Closing panel for the side of a lift column on a field machine. The datum is the column's front edge and the top face of its foot plate.

- Front: a post with a recessed lip begins 23 mm behind the edge. The lip lies 1.52 mm deep and has M4 threads 31 mm behind the edge, at heights of 124, 409, 694, 979 and 1,264 mm.
- Back: a post with an upright groove 1.9 mm wide, whose bottom is 218 mm behind the edge.
- Foot and top plates are 1,300 mm apart. The panel is slid in from above before the top plate goes on.
- Left-hand and right-hand sides both occur.
- It should lie flush with the front post.
- Load: a hand leaning on it. Rain, spray, dust.
- 96 a year.

Flush fit and groove together point to 1.52 mm sheet: it fills the front recess exactly and still slides in the 1.9 mm groove. I use 5052 aluminium, laser-cut and powder-coated. It needs no folds, because the groove holds the whole rear edge and five screws hold the front.

The sheet is 194.3 mm wide. That leaves 0.2 mm at the front post and 0.5 mm at the groove's bottom, so it can be lowered 1.3 m without jamming. Its height is 1,299 mm, half a millimetre short at each end.

The screw holes are 5 mm for M4, which takes up the play in the groove and the error over five holes. They are plain holes without countersinks, so the sheet can be turned over and one part serves left and right.

The part in CadQuery (millimetres):

```python
"""Side panel. About the sheet's middle plane, so that it serves either hand.
y runs rearward from a zero 230 mm behind the column's front edge; z runs up from the top face of the foot plate."""

import cadquery as cq

PANEL = 1.52
CLEAR = {2: 2.4, 2.5: 2.9, 3: 3.4, 4: 4.5, 5: 5.5, 6: 6.6, 8: 9, 10: 11}
TOWER_H = 1300
COLUMN_DEPTH = 230
POST_FACE = 23
PANEL_SCREW_IN = 31  # from the column's corner
PANEL_SCREW_Z = [124 + 285 * k for k in range(5)]
MIDDLE_RIB = 12
SIDE_PANEL_Y = (POST_FACE + 0.2 - COLUMN_DEPTH, -MIDDLE_RIB - 0.5)

holes = (
    cq.Workplane("YZ")
    .pushPoints([(PANEL_SCREW_IN - COLUMN_DEPTH, z) for z in PANEL_SCREW_Z])
    .circle((CLEAR[4] + 0.5) / 2)
    .extrude(PANEL, both=True)
)

panel = (
    cq.Workplane("XY", origin=(-PANEL / 2, SIDE_PANEL_Y[0], 0.5))
    .box(PANEL, SIDE_PANEL_Y[1] - SIDE_PANEL_Y[0], TOWER_H - 1, centered=False)
    .cut(holes)
)

result = panel
```
